A bait door hangs under the roof of a boat's tunnel on a steel rod. Design the piece that holds one end of this rod; the same piece should fit every end.

The rod is 3 mm thick, its axis 5 mm below the roof. It stands 8.5 mm out of the door's end and needs at least 1 mm of end room; so does the door. A boss for a 4.2 mm tapping screw from below lies on the rod's line, 19.5 mm beyond the door's end. A key on the roof, 7 mm long and 3 mm wide, points down at the rod, its middle 5.5 mm from the door's end and its tip 0.1 mm above the rod.

The tunnel wall is 9 mm outboard of the axis. Inboard, part of the door swings down through 90 degrees and comes no nearer to the axis than 7.5 mm. Bait and opening springs can put 34 N on the door, so 17 N on each end. It works wet. With four to a boat, we need 12,000 a year.

The rod has to drop in from above and be trapped once the screw is tight. So the groove is open toward the roof, and the roof's key closes it. The key also stops the fitting from turning on its single screw.

The groove is 3.3 mm wide at the rod and 8.5 mm long. It starts 1.2 mm from the door and ends 1.2 mm beyond the rod, which gives both their room. A saddle 8 mm wide surrounds it, with 2 mm under the rod and rounded lower edges.

The base is 29 x 13 mm and 3.5 mm thick. Its half width of 6.5 mm leaves 1 mm to the swinging door, and its far end narrows to 2 mm.

The 17 N acts 14.7 mm from the screw. Across the 4.5 mm hole that gives 250/17.3 = 14 MPa, low for glass-filled nylon even when wet. The core forms the groove, so the mould needs no slide.

CAD program (FreeCAD, mm):

```python
"""Hinge fitting. Drawn about its screw, hanging from the tunnel roof at z = 0."""

import FreeCAD as App
import Part
from FreeCAD import Vector

HINGE_DROP = 5
ROD_D = 3
DOOR_L = 308
KNUCKLE_R = 4
DOOR_END_GAP = 1.2
FITTING_SCREW_X, FITTING_L, FITTING_W, FITTING_T, FITTING_GROOVE = 173.5, 29, 13, 3.5, 8.5
CLEAR = {2.2: 2.4, 2.9: 3.2, 4.2: 4.5}


def outline(points, z=0):
    return Part.makePolygon([Vector(x, y, z) for x, y in [*points, points[0]]])


def mirrored(points):
    """The half of an outline at positive y, closed by its mirror image."""
    return [*points, *[(x, -y) for x, y in reversed(points) if y]]


def pin(d, z0, z1):
    return Part.makeCylinder(d / 2, abs(z1 - z0), Vector(0, 0, min(z0, z1)))


def edges_below(part, z):
    return [edge for edge in part.Edges if all(v.Z < z + 0.01 for v in edge.Vertexes)]


FITTING_BACK = DOOR_L / 2 + DOOR_END_GAP - FITTING_SCREW_X


def rod_channel(length, way):
    """A U that holds the hinge rod and opens up (1) or down (-1)."""
    r = ROD_D / 2 + 0.15
    x = -length / 2
    left, right = Vector(x, -r, 0), Vector(x, r, 0)
    arc = Part.Arc(left, Vector(x, 0, -way * r), right).toShape()
    sides = Part.makePolygon([right, Vector(x, r + 0.2, way * 6), Vector(x, -r - 0.2, way * 6), left])
    return Part.Face(Part.Wire([arc, *sides.Edges])).extrude(Vector(length, 0, 0))


tip, shoulder, half, end = FITTING_BACK + FITTING_L, 2.5, FITTING_W / 2, FITTING_BACK + FITTING_GROOVE


def plan(z, grow):
    return outline(mirrored([(tip - grow, 1 - grow), (shoulder, half - grow), (FITTING_BACK + grow, half - grow)]), z)


def saddle(z, grow):
    middle = (FITTING_BACK + end + 2.4) / 2
    reach = (FITTING_GROOVE + 2) / 2 - grow
    return outline(mirrored([(middle + reach, KNUCKLE_R - grow), (middle - reach, KNUCKLE_R - grow)]), z)


fitting = Part.makeLoft([plan(0, 0), plan(-FITTING_T, 0.1)], True, True)
fitting = fitting.fuse(Part.makeLoft([saddle(-1, 0), saddle(-HINGE_DROP - 3.7, 0.2)], True, True)).removeSplitter()
fitting = fitting.makeFillet(3.2, [edge for edge in edges_below(fitting, -HINGE_DROP - 3.7) if edge.BoundBox.XLength > 1])
channel = rod_channel(2 * FITTING_GROOVE, 1).translated(Vector(end - FITTING_GROOVE, 0, -HINGE_DROP))
fitting = fitting.cut(channel)
fitting = fitting.cut(pin(CLEAR[4.2], -FITTING_T - 1, 1))

result = fitting
Part.show(result)
```
